- Curved wall of a blower's scroll: it gathers the air that leaves the wheel and leads it up to the outlet.
- Datum: the fan's axis, seen from the inlet side; x to the right, y up.
- Wheel: 280 mm across, with backward-curved blades, turning anticlockwise at 2800 rpm.
- Two flat side plates, 130 mm apart, close the scroll.
- Outlet: faces up at y = 258.5, 100 mm wide, centred at x = 165. A flange goes on it there.
- The cabinet's base lies at y = -265.
- Duty: 573 m³/h, with 625 Pa more inside than outside.
- The blower is one of two in an air shower at 5 to 35 °C, and draws air through a coarse filter.
- 600 needed each year.

Air joins the flow all round the wheel, so the passage has to widen toward the outlet. A true spiral is awkward to roll. I build it from arcs of 159, 175, 191 and 207 mm, their centres 8 mm off the axis each way, so that each runs smoothly into the next. The gap to the wheel grows from 20 mm at the tongue to 75 at the outlet side.

The tongue, where the outlet parts from the spiral, is rounded to 13 mm. A sharp edge so near the blades would whistle. From there two straight walls form the neck, about 99 x 130 mm inside. At 0.159 m³/s the air leaves it at 12 m/s.

Pressure hardly loads the wall. In the round part it pulls with 0.000625 x 207 / 1 = 0.13 MPa. The neck's flat walls bend between the side plates, 130 mm apart: at most 0.75 x 0.000625 x 130² / 1² = 7.9 MPa, still far below the 200 MPa or so at which 304 yields. Stainless 304 of 1 mm is chosen because it rolls easily and welds to the side plates. The blank is a plain strip, about 1410 x 130 mm, laser-cut and then rolled. Only the tongue is too tight for the rolls: it is bent the other way round a bar of about 24 mm.

The part in OpenSCAD (millimetres):

```openscad
// Scroll wrap.

$fn = 360;

T = 1;
SCROLL_W = 130;
SCROLL_T = 1.5;
SCROLL_R = 207;
SCROLL_STEP = 16;  // the radius falls by one step in each quarter turn
TONGUE_R = 13;
TONGUE_ANGLE = 50;
OUTLET_H = 260;
eps = 0.01;

// Points along an arc, without its end point.
function arc(centre, r, start, size) =
    let (n = ceil(abs(size) * $fn / 360))
    [for (i = [0 : n - 1])
        let (a = start + size * i / n)
        centre + r * [cos(a), sin(a)]];

// The scroll's inside, grown all round: four arcs of falling radius, the tongue and the outlet neck.
module volute(grow, top = OUTLET_H - SCROLL_T) {
    c = SCROLL_STEP / 2;
    last = SCROLL_R - 3 * SCROLL_STEP;
    tongue = [-c, c] + (last + TONGUE_R) * [cos(TONGUE_ANGLE), sin(TONGUE_ANGLE)];
    lip_x = tongue[0] + TONGUE_R - grow;
    polygon(concat(
        arc([c, c], SCROLL_R + grow, 0, -90),
        arc([c, -c], SCROLL_R - SCROLL_STEP + grow, -90, -90),
        arc([-c, -c], SCROLL_R - 2 * SCROLL_STEP + grow, 180, -90),
        arc([-c, c], last + grow, 90, TONGUE_ANGLE - 90),
        arc(tongue, TONGUE_R - grow, 180 + TONGUE_ANGLE, 180 - TONGUE_ANGLE),
        [[lip_x, tongue[1]], [lip_x, top], [c + SCROLL_R + grow, top]]
    ));
}

linear_extrude(SCROLL_W)
    difference() {
        volute(T);
        volute(0, OUTLET_H - SCROLL_T + eps);  // the outlet is open at the top
    }
```
